At the front of each track of a small toy tank a free-running wheel turns the track back; the track is a rubbery loop 37 mm wide, moulded to wrap a radius of 16.2 mm, with guide teeth on its middle line that are 4.7 mm wide at the root and stand 3 mm inward. The wheel runs on a plain 4 mm steel axle, between a hull boss 2.8 mm inside the track's middle plane and the axle's head, or on the other track a 7 mm clip on the axle, 16.3 mm outside it. It turns at 133 rpm under a steady 23 N, up to about 40 N in reverse, in dust and drips without any greasing, and its outer face is seen; 100,000 a year.

With no grease and a steel axle, I choose acetal, which can then be its own bearing. The hub fills the room between boss and head with 0.5 mm of play in all, so it is 18.6 mm long. The track pulls 2.5 mm from its inner end, where about 7.5 mm carries: 40 N / (4 × 7.5) = 1.3 MPa. The bore is 4.2 mm.

The tread is two rims, 16.2 mm in radius, with a groove between them for the guide teeth. The groove is 4 mm deep for teeth of 3, and widens from 6 mm at its floor to 7.2 at the rims, so that a tooth that comes in off centre is led back.

Both faces are hollow around a thin web, with rims 1.15 mm thick at their edges and 1.3 beside the groove, so the wheel cools fast in the mould. The mould's halves form tread and groove, and a slide from each side forms the hollows and the bore. A raised ring dresses the outer face.

The model, in CadQuery:

```python
"""Idler."""

import cadquery as cq

WHEEL_CORNER_R = 0.6
DRUM_R = 16.2
RIM_IN = -13
RIM_OUT = 15.5
HUB_IN = -2.5
HEAD_SEAT = 16.1
SHAFT_D = 4


def spun(profile):
    """A profile (r, z) revolved about z."""
    return cq.Workplane("XZ").polyline(profile).close().revolve(360, (0, 0, 0), (0, 1, 0))


def twin_wheel(r, hub_end, axle, rim=1.1):
    """Two rims with a groove between them for the track's guide teeth."""
    floor, web, bore, hub = r - 4, 0.6, axle / 2 + 0.1, axle / 2 + 1.4
    side = lambda end, way: [(r, end), (r - rim - 0.05, end), (r - rim - 0.2, way * 4.7), (floor - rim, way * 4.2), (floor - rim - 0.1, way * web)]
    return spun([(bore, HUB_IN), (hub, HUB_IN), (hub + 0.1, -web), *side(RIM_IN, -1)[::-1], (r, -3.6), (floor, -3), (floor, 3), (r, 3.6),
                 *side(RIM_OUT, 1), (hub + 0.2, web), (hub, hub_end), (bore, hub_end)])


idler = twin_wheel(DRUM_R, HEAD_SEAT, SHAFT_D)
idler = idler.union(spun([(7.2, 0), (8.9, 0), (8.6, RIM_OUT - 1), (7.5, RIM_OUT - 1)]))  # ring on the face

# the inside corners: on the web, at the groove's floor and at the foot of the rims
result = (
    idler.edges("%CIRCLE")
    .filter(lambda edge: round(abs(edge.Center().z), 3) in (0.6, 3, 4.7))
    .fillet(WHEEL_CORNER_R)
)
```
